- Shields two spray pumps and their motors on the back of a drone's tank from knocks and splashes.
- Datum: the mounting plate's face. x runs across from the middle, y is height above ground, z points out from the plate.
- Plate behind the cover: x = ±84, y = 260 to 338, with lugs at the screws. Above it the back is open; the tank's wall is 12 mm or more behind the plate's face.
- Pumps: bodies at x = ±12 to ±70, y = 284 to 328, z up to 60; bolt heads reach z = 64.
- Motors on top: centred at x = ±41, z = 32, 44 across, up to y = 354.
- Four hoses, 8 mm with clips, leave downward at x = ±24 and ±58, z = 51.
- Motor leads come in from above, within 15 mm of the middle. A 3 mm sensor lead comes in between them, runs down between the pumps and leaves below.
- Fixing: M4 threads in the plate at (±89, 300).
- It comes off for pump service with the hoses left on.
- Chemical mist; 8,000 a year.

The pumps are deeper than their motors, so the cover is two merged hoods. The lower one is 164 mm wide and 69 mm deep, the upper one 144 mm wide and 61 mm deep. With 2 mm walls, 3 mm remains over the bolt heads.

The cover is moulded in a UV-stabilised, impact-grade polypropylene, which takes both knocks and the chemical mist, and parts at its flat rim. The sides lean in by 2 degrees and the outer edges are rounded by 9 mm, so it leaves the mould without slides. PC-ABS would take the knocks too, but solvents in many crop sprays crack it where it is under stress, as at the screwed ears. Polypropylene is about half as stiff, so the walls give more under a knock. It shrinks by about 1.5%, and the mould is cut larger to allow for that; the program gives the finished size.

Both notches start at the rim. The lower one is up to 134 mm wide and 59 mm deep and passes all four hoses. The upper one, 40 mm wide, passes the leads. The cover therefore lifts straight off with everything still connected, and liquid from a leak runs out below.

Two ears, 3 mm thick, take the M4 screws outside the hood, where a driver reaches them. A plate that ends at y = 338 leaves the top 16 mm of the motors open to splashes from the tank's roof. The plate's designer is therefore asked to raise it to y = 366 across x = ±72, with a notch 40 mm wide down to y = 355 for the leads. It then closes the back except at that notch, and the two small tabs on the cover's upper rim rest on it.

CAD program (build123d, mm):

```python
"""Pump cover, in impact-grade polypropylene. Finished size: the mould allows for shrinkage."""

import functools
import math
from build123d import *

WALL = 2  # of the mouldings
M4_CLEAR = 4.5
PUMP_EARS, PUMP_COVER_DEEP = [(89, 300), (-89, 300)], 69
Z = Vector(0, 0, 1)
ADD = Mode.ADD
CUT = Mode.SUBTRACT


def tan(degrees):
    return math.tan(math.radians(degrees))


def both_ends(points):
    """Half an outline and its mirror image in the y axis."""
    return points + [(-x, y) for x, y in reversed(points)]


def oblong(x0, x1, y0, y1):
    return [(x0, y0), (x1, y0), (x1, y1), (x0, y1)]


def outline(points, r=0, plane=Plane.XY, inset=0):
    """A sketch of a polygon with corners of radius r, drawn in all round by inset."""
    area = sum(a[0] * b[1] - b[0] * a[1] for a, b in zip(points, points[1:] + points[:1]))
    given, corners = [Vector(p) for p in (points if area > 0 else points[::-1])], []
    for before, at, after in zip(given[-1:] + given, given, given[1:] + given[:1]):
        a, b = (at - before).normalized(), (after - at).normalized()
        hand = math.copysign(1, a.cross(b).Z)
        inward, radius = Z.cross(a + b) / (1 + a.dot(b)), hand * r - inset if r else 0
        centre = at + inward * (inset + radius)
        corners.append([centre - Z.cross(way).normalized() * radius for way in (a, a + b, b)])
    with BuildSketch(plane) as sketch:
        with BuildLine():
            for corner, following in zip(corners, corners[1:] + corners[:1]):
                if r:
                    ThreePointArc(*corner)
                Line(corner[2], following[0])
        make_face()
    return sketch.sketch


def pad(points, height, draft=0, r=0, plane=Plane.XY, both=False, mode=ADD):
    """Feature: an outline extruded from a plane, narrowing by its draft."""
    with BuildPart() as prism:
        if draft and r:
            loft([outline(points, r), outline(points, r, Plane.XY.offset(abs(height)), abs(height) * tan(draft))], ruled=True)
        else:
            extrude(outline(points, r), amount=abs(height), dir=Z, taper=draft)
        if both or height < 0:
            mirror(about=Plane.XY, mode=ADD if both else Mode.REPLACE)
    add(plane.location * prism.part, mode=mode)


def peg(at, way, d, length, draft=0, mode=ADD):
    """Feature: a round boss, d across at its root, narrowing by its draft."""
    plane = Plane(Vector(*at), z_dir=way)
    add(Solid.make_cone(d / 2, d / 2 - length * tan(draft), length, plane) if draft else Solid.make_cylinder(d / 2, length, plane), mode=mode)


def bore(at, way, d, length, draft=0):
    peg(at, way, d, length, draft, CUT)


@functools.cache
def pump_cover_form(wall):
    with BuildPart() as form:
        for half, low, high, deep in ((82, 260, 338, PUMP_COVER_DEEP), (72, 300, 361, PUMP_COVER_DEEP - 8)):  # over the pumps; over their motors
            with BuildPart() as hood:
                pad(oblong(wall - half, half - wall, low + wall, high - wall), deep - wall, 2, 14 - wall)
                fillet(hood.edges().group_by(Axis.Z)[-1], 9 - wall)
    return form.part


def pump_cover_notches(mode):
    pad(both_ends([(67, -1), (64, 59)]), 12, plane=Plane.XZ.offset(-268), mode=mode)  # hoses leave below
    pad(both_ends([(20, -1), (18, 14)]), 12, plane=Plane.XZ.offset(-365), mode=mode)  # leads enter above


with BuildPart() as cover:
    add(pump_cover_form(0))
    for x, y in PUMP_EARS:
        pad(oblong(x - 9, x + 7, y - 8, y + 8) if x > 0 else oblong(x - 7, x + 9, y - 8, y + 8), 3, 3, 2)
    for x in (-40, 40):  # tabs on the upper rim, which rest on the raised plate
        pad(oblong(x - 8, x + 8, 357, 366), 3, 3, 2)
    add(pump_cover_form(WALL), mode=CUT)
    pump_cover_notches(CUT)
    with Locations(*PUMP_EARS):
        bore((0, 0, 0), Z, M4_CLEAR, 3)

result = cover.part
```
